A robot's base has a service window in its side, and this part closes it and carries the encoder backup. The window is 70 x 74 mm inside a flat seat of 87 x 91 mm with 7.5 mm corners, and four M3 threads lie round it on 76 x 78 mm, all on one centre. The part holds a 62 x 40 mm circuit board with M3 holes on 54 x 32 mm, 5 mm off its inner face, and a cell 14.5 mm in diameter and 50 long in a P-clip, whose M3 screw sits 13 mm from the cell's axis. Board and cell must come out through the window with it, so that a user can change the cell. It carries only their weight, in a dry room; 200 are needed a year.

A flat plate does the whole job, so it is laser-cut from 3 mm DC01 and painted. At 86 x 90 mm with 7 mm corners it lies in the seat with 0.5 mm of play all round.

The layout follows from the window. The board's centre lies 14 mm above the middle, which leaves 3 mm to the window's upper edge and 4 mm at each side. The cell's axis lies 17 mm below the middle, nearly 4 mm clear of the board. Its clip screw therefore comes 30 mm below the middle.

Four 4.2 mm holes take pressed-in standoffs for the board. The clip's hole is tapped M3 in the plate itself: 3 mm of steel gives six turns, ample for a 20 g cell, and no loose nut can fall into the base. Four 3.4 mm holes pass the fixing screws.

The model, in build123d:

```python
"""Battery cover."""

import math
from build123d import *

SHEET = 3
THREADS = {3: (0.5, 3.4), 4: (0.7, 4.5), 5: (0.8, 5.5), 12: (1.75, 13.5)}
HATCH = (86, 90, 7)
HATCH_SCREWS = [(x, z) for x in (-38, 38) for z in (-39, 39)]
STANDOFF_D = 4.2
BATTERY_BOARD, BATTERY_BOARD_UP = (62, 40), 14
BOARD_MARGIN = 4
CELL_DOWN = 17
CLIP_REACH = 13


def polar(r, degrees):
    return r * math.cos(math.radians(degrees)), r * math.sin(math.radians(degrees))


def hull(circles, z=0, inset=0):
    """The face that wraps the circles (x, y, r), given anticlockwise."""
    normals = [math.degrees(math.atan2(b[1] - a[1], b[0] - a[0]) - math.acos((a[2] - b[2]) / math.dist(a[:2], b[:2])))
               for a, b in zip(circles, circles[1:] + circles[:1])]
    rim = lambda c, angle: Vector(c[0], c[1], z) + Vector(*polar(c[2] - inset, angle))
    edges = []
    for k, circle in enumerate(circles):
        start, end = normals[k - 1], normals[k]
        edges.append(Edge.make_three_point_arc(rim(circle, start), rim(circle, start + (end - start) % 360 / 2), rim(circle, end)))
        edges.append(Edge.make_line(rim(circle, end), rim(circles[(k + 1) % len(circles)], end)))
    return Face(Wire(edges))


def corners(front, rear, half, front_r, rear_r):
    """Corner circles of a plan that is symmetric about x."""
    end = lambda x, r, way: [(x, 0, r)] if r == half else [(x, way * (r - half), r), (x, way * (half - r), r)]
    return end(front + front_r, front_r, -1) + end(rear - rear_r, rear_r, 1)


def panel(width, height, r):
    return corners(-width / 2, width / 2, height / 2, r, r)


def clear(m):
    return THREADS[m][1] / 2


def board_holes(size):
    return [(i * (size[0] / 2 - BOARD_MARGIN), j * (size[1] / 2 - BOARD_MARGIN)) for i in (-1, 1) for j in (-1, 1)]


HATCH_STANDOFFS = [(x, y + BATTERY_BOARD_UP) for x, y in board_holes(BATTERY_BOARD)]
CLIP_AT = (0, -CELL_DOWN - CLIP_REACH)

with BuildPart() as plate:
    extrude(hull(panel(*HATCH)), amount=SHEET)
    for points, r in ((HATCH_SCREWS, clear(3)), (HATCH_STANDOFFS, STANDOFF_D / 2), ([CLIP_AT], 1.5)):
        with Locations(*points):
            Hole(r)

result = plate.part
```
